In a wiper drive, a rod from the motor's crank rocks this lever, which turns its own spindle and passes the motion to a second rod that drives the other blade. It fits under an 18 mm shoulder on the spindle, on a knurled seat of 12.08 mm with a soft tail to be peened over. Seen from above, with the spindle as centre, the crank's rod needs a 13 mm ball at 80 mm radius on the underside. The second rod needs another on top at 96 mm, 5° clockwise from the first. Both balls come on studs with shanks for 7 mm holes, and their centres stand 10 mm off the face. If the other blade is blocked, the two rods load the balls with about 1,500 N each, in nearly opposite directions. The yearly need is 200,000, for use in road salt.

The two rods pull against each other at different heights, so this lever is bent and twisted out of its plane, and thickness counts most. With 5 mm plate the ball centres are 25 mm apart in height, and 1,500 N makes a couple of about 37 N·m. In 4 mm plate the stress would be half as high again, since it varies inversely with the square of the thickness.

I use S355, blanked and pierced flat in a progressive die, then tumbled and zinc plated. Beside the hub the stress still comes to roughly the 355 MPa yield. I expect the lever to spring back, but load tests on samples must prove it.

The plate is 24 mm wide at the spindle and about 32 mm at the tip, where the second ball sits 8.4 mm off the centreline. The 12 mm hole presses onto the knurl.

The model, in OpenSCAD:

```openscad
// Right lever.

$fn = 96;

seat_d = 12;
plate_t = 5;
plate_w = 23;
drive_r = 80;
link_r = 96;  // second ball of the right lever
link_offset = -5;
rivet_d = 7;
eps = 0.01;

link_hole = [link_r * cos(link_offset), link_r * sin(link_offset)];
half = plate_w / 2;

// rounded corners: seat end, then the lower and upper corners of the link end
seat_fillet = 8;
lower_fillet = 10;
upper_fillet = 18;

// slope of the lower edge, from the seat end to the link end
lower_slope = atan2(link_hole[1] - 1, link_r + plate_w);

// corner circle of radius r at x, resting on the sloped lower edge
module lower_corner(x, r) {
    translate([x, -half + (x + half) * tan(lower_slope) + r / cos(lower_slope)])
        circle(r = r);
}

// quarter disc: a full one would reach below the lower edge
module upper_corner(r) {
    translate([link_r + half - r, half - r])
        intersection() {
            circle(r = r);
            square(r);
        }
}

module right_outline() {
    hull() {
        lower_corner(-half + seat_fillet, seat_fillet);
        lower_corner(link_r + half - lower_fillet, lower_fillet);
        upper_corner(upper_fillet);
        translate([-half + seat_fillet, half - seat_fillet])
            circle(r = seat_fillet);
    }
}

module hole(d) {
    translate([0, 0, -eps])
        cylinder(d = d, h = plate_t + 2 * eps);
}

module lever() {
    difference() {
        linear_extrude(height = plate_t)
            right_outline();

        hole(seat_d);
        for (p = [[drive_r, 0], link_hole])
            translate(p)
                hole(rivet_d);
    }
}

lever();
```
